The tilting plate of an animatronic neck carries the head's turntable and is pushed by two rods. Datum: the turning axis, in the plate's underside; y points to the rear.

- Turntable: 72 mm square, seated at z = 12.7, with M3 screws on a 66 mm square reaching 3.1 mm down.
- Support: an 8 mm stem at y = 28, 11 mm long, its 14 mm collar under the plate. The stem's flat faces the rear at z = 5.5 and must be clamped there.
- Rods: M6 studs along x at y = −32, z = 4.6, ball centres at x = ±51. A 9 mm spacer on each stud bears at x = ±30.5. Each ball brings 50 N.
- Yaw coupling: flats 16.94 mm apart on a 22 mm hub, seated at z = 10.7; 10.5 mm pilot below. It must slide 0.75 mm each way along x and pass on 1.4 N·m.
- Low mass. 100 a year.

The interfaces fix the thickness at 12.7 mm, so the freedom lies in what to remove. A 76.2 mm square reaches all four corners of the turntable. The front is cut away 43 mm wide between the rods, which saves about 30 g. Pockets from below leave a 3 mm skin, a spine 24 mm wide and a solid rear rail.

Each stud screws into a lug 9 mm thick. Its ball stands 20.5 mm outboard, so the lug takes 50 × 20.5 = 1.0 N·m. The outer pocket clears the 9 mm spacer by 0.6 mm under the skin.

The coupling slides in a slot 17 mm wide, 25 mm long and 2 mm deep, over a 12 mm bore. Behind the stem an M5 thread takes a set screw through about 6 mm of metal.

At 100 a year it is milled from 6061-T6 plate in two set-ups, and the side holes are drilled in a jig.

The model, in FreeCAD:

```python
"""Platform."""

import FreeCAD as App
import Part
from FreeCAD import Vector

EDGE = 0.3  # broken edges and small lead-ins
LEAD = 0.5  # lead-in of spigots and seats
PITCH = {2.5: 0.45, 3: 0.5, 4: 0.7, 5: 0.8, 6: 1.0, 8: 1.25}  # metric coarse threads
POST_Y = 12
STEM_D = 8
SET_M = 5
SET_Z = 5.5
YAW_Y = -16
PLATFORM_W, PLATFORM_T, PLATFORM_R, SKIN = 76.2, 12.7, 4, 3
NOTCH_W, NOTCH_END, NOTCH_APEX, INNER_R = 43, -20, -15, 4.5
LUG_X, RECESS_Y = 30.5, -12
SPINE_W, BAY_FRONT, BAY_REAR = 24, -6, 27
STUD_Y, STUD_Z, STUD_M = -32, 4.6, 6
YOKE_Y = POST_Y - YAW_Y
RACE_TAP = 6
FLOAT = 0.75
HUB_AF = 17
HUB_SEAT = 2
HUB_SEAT_L = 25
PILOT_D = 10.5
PILOT_BORE = PILOT_D + 2 * FLOAT
RACE_HOLES = 66
RACE_M = 3
RACE_SCREWS = [(i * RACE_HOLES / 2, j * RACE_HOLES / 2) for j in (-1, 1) for i in (-1, 1)]


def near(shape, *points):
    """The upright edges of a plate that lie nearest to the given points."""
    z = shape.BoundBox.Center.z
    return [min(shape.Edges, key=lambda e: e.CenterOfMass.distanceToPoint(Vector(x, y, z)))
            for x, y in points]


def both(x, y):
    return [(-x, y), (x, y)]


def rounded_box(length, width, height, radius):
    """A box with rounded upright edges, centred on the z axis and standing on z = 0."""
    box = Part.makeBox(length, width, height, Vector(-length / 2, -width / 2, 0))
    corners = both(length / 2, -width / 2) + both(length / 2, width / 2)
    return box.makeFillet(radius, near(box, *corners))


def platform_plate():
    half = NOTCH_W / 2
    plate = rounded_box(PLATFORM_W, PLATFORM_W, PLATFORM_T, PLATFORM_R)
    left, right = Vector(-half, NOTCH_END, 0), Vector(half, NOTCH_END, 0)
    arc = Part.Arc(left, Vector(0, NOTCH_APEX, 0), right).toShape()
    sides = Part.makePolygon([right, Vector(half, -PLATFORM_W, 0), Vector(-half, -PLATFORM_W, 0), left])
    notch = Part.Face(Part.Wire([arc] + sides.Edges)).extrude(Vector(0, 0, PLATFORM_T))
    plate = plate.cut(notch)
    plate = plate.makeFillet(INNER_R, near(plate, *both(half, NOTCH_END)))
    return plate.makeFillet(2 * EDGE, near(plate, *both(half, -PLATFORM_W / 2)))


def platform_pockets():
    """Open pockets in the underside: room for the stud spacers, and two bays beside the spine."""
    pockets = []
    for x, front, rear in ((LUG_X, -PLATFORM_W, RECESS_Y), (SPINE_W / 2, BAY_FRONT, BAY_REAR)):
        pocket = rounded_box(PLATFORM_W, rear - front, PLATFORM_T - SKIN, INNER_R)
        for px, py in both(x + PLATFORM_W / 2, (front + rear) / 2):
            pockets.append(pocket.translated(Vector(px, py, 0)))
    return pockets


def hub_seat():
    seat = rounded_box(HUB_SEAT_L, HUB_AF, HUB_SEAT, INNER_R)
    return seat.translated(Vector(0, 0, PLATFORM_T - HUB_SEAT))


platform = platform_plate()
for pocket in platform_pockets():
    platform = platform.cut(pocket)
platform = platform.cut(hub_seat())

# pilot bore, with a broken edge at the hub seat
platform = platform.cut(Part.makeCylinder(PILOT_BORE / 2, PLATFORM_T))
platform = platform.cut(Part.makeCone(PILOT_BORE / 2, PILOT_BORE / 2 + EDGE, EDGE,
                                      Vector(0, 0, PLATFORM_T - HUB_SEAT - EDGE)))

# stem bore, with its lead-in on the underside
yoke = Vector(0, YOKE_Y, 0)
platform = platform.cut(Part.makeCylinder(STEM_D / 2, PLATFORM_T, yoke))
platform = platform.cut(Part.makeCone(STEM_D / 2 + LEAD, STEM_D / 2, LEAD, yoke))

# race screws
for x, y in RACE_SCREWS:
    platform = platform.cut(Part.makeCylinder((RACE_M - PITCH[RACE_M]) / 2, PLATFORM_T, Vector(x, y, 0)))
    platform = platform.cut(Part.makeCylinder(RACE_M / 2, RACE_TAP, Vector(x, y, PLATFORM_T - RACE_TAP)))

# stud across the lugs, and set screw from the rear into the stem bore
platform = platform.cut(Part.makeCylinder(STUD_M / 2, PLATFORM_W,
                                          Vector(-PLATFORM_W / 2, STUD_Y, STUD_Z), Vector(1, 0, 0)))
platform = platform.cut(Part.makeCylinder(SET_M / 2, PLATFORM_W,
                                          Vector(0, YOKE_Y, SET_Z), Vector(0, 1, 0)))

result = platform.removeSplitter()
Part.show(result)
```
